Close the bay behind the 230 V connectors of a bench-top machine from below, so that nobody can reach live terminals without a tool.

Measure x inward from the connector panel's inner face and y back from the front rail's centre line.
- Two frame rails, 40 mm wide, run along x at y = 0 and 611. Their undersides are level, and each has an M4 thread at x = 41.
- At x = 21, an M5 cap screw head, 8.5 mm across and 5 mm high, stands under each rail.
- A cross beam with its underside at the same level covers x = 53 to 93.
- The connector panel ends 5.3 mm below the rails; stay above that edge.
- An earth lead with an M4 lug comes down at (33, 153).

The cover carries only itself. Dry lab, 100 a year.

The bay is a long slot between panel, rails and beam. Rails and beam are level underneath, so a flat sheet does the job without a bend. I cut it on the laser from 2.66 mm galvanised steel; zinc gives the earth lug a conducting face, which paint wouldn't.

It measures 62 × 631 mm. One long edge stops 1 mm short of the connector panel, and the other laps the beam by 10 mm. The ends lap each rail by 30 mm.

Between the rails it spans 571 mm. As a simple beam it sags about 0.9 mm under its own weight, which keeps it above the panel's lower edge: 2.66 + 0.9 = 3.6 mm of the 5.3 mm. Only the earth stud's head comes about level with that edge.

Two 4.5 mm holes take the fixing screws and a third the earth stud. Two 11 mm holes clear the screw heads under the rails, so the sheet lies flat and the deck's screws stay reachable.

The part in build123d (millimetres):

```python
"""Mains cover. Shuts the bay behind the mains connectors from below.

x and y start at the middle of the machine's deck: the brief's (0, 0) lies at (-1093, -313). z = 0 is the sheet's underside.
"""

from build123d import *

CUT = Mode.SUBTRACT


def grid(xs, ys):
    return [(x, y) for x in xs for y in ys]


CLEAR = {2: 2.4, 2.5: 2.9, 3: 3.4, 4: 4.5, 5: 5.5, 6: 6.6, 8: 9}
DECK_L = 2190
RAIL_Y = (-313, 298)
RAIL_END = DECK_L / 2 - 2
BEAM_X = {-1: (-1020, -596, -168), 1: (-92, 476, 1006)}  # by module, left and right
PLATE_SCREW_X = {-1: (-1072, -800, -400, -215), 1: (-50, 250, 720, 1042)}
TRAY_T = 2.66
MAINS_COVER_X, MAINS_COVER_SCREW_X = (1 - RAIL_END, BEAM_X[-1][0] - 10), -1052
COVER_EARTH = (-1060, -160)


def slab(sketch, low, high, mode=Mode.ADD, plane=Plane.XY):
    """A sketch, extruded from low to high along the plane's normal."""
    extrude(plane.offset(low).location * sketch, high - low, dir=plane.z_dir, mode=mode)


def rectangle(x0, x1, y0, y1, radius=0):
    with BuildSketch() as shape:
        with Locations(((x0 + x1) / 2, (y0 + y1) / 2)):
            RectangleRounded(abs(x1 - x0), abs(y1 - y0), radius) if radius else Rectangle(abs(x1 - x0), abs(y1 - y0))
    return shape.sketch


def discs(d, points=((0, 0),)):
    with BuildSketch() as shape:
        with Locations(*points):
            Circle(d / 2)
    return shape.sketch


def flat_piece(outline, thickness, *openings):
    with BuildPart() as piece:
        slab(outline, 0, thickness)
        for opening in openings:
            slab(opening, 0, thickness, CUT)
    return piece.part


MAINS_COVER_SCREWS = grid((MAINS_COVER_SCREW_X,), RAIL_Y)


def under_rails(ends, thickness, *openings):
    """A sheet across both rails, with room for the heads of the deck plate's screws."""
    heads = discs(11, grid([x for x in PLATE_SCREW_X[-1] if ends[0] < x < ends[1]], RAIL_Y))
    return flat_piece(rectangle(*ends, RAIL_Y[0] - 10, RAIL_Y[1] + 10, 4), thickness, heads, *openings)


result = under_rails(MAINS_COVER_X, TRAY_T, discs(CLEAR[4], [*MAINS_COVER_SCREWS, COVER_EARTH]))
```
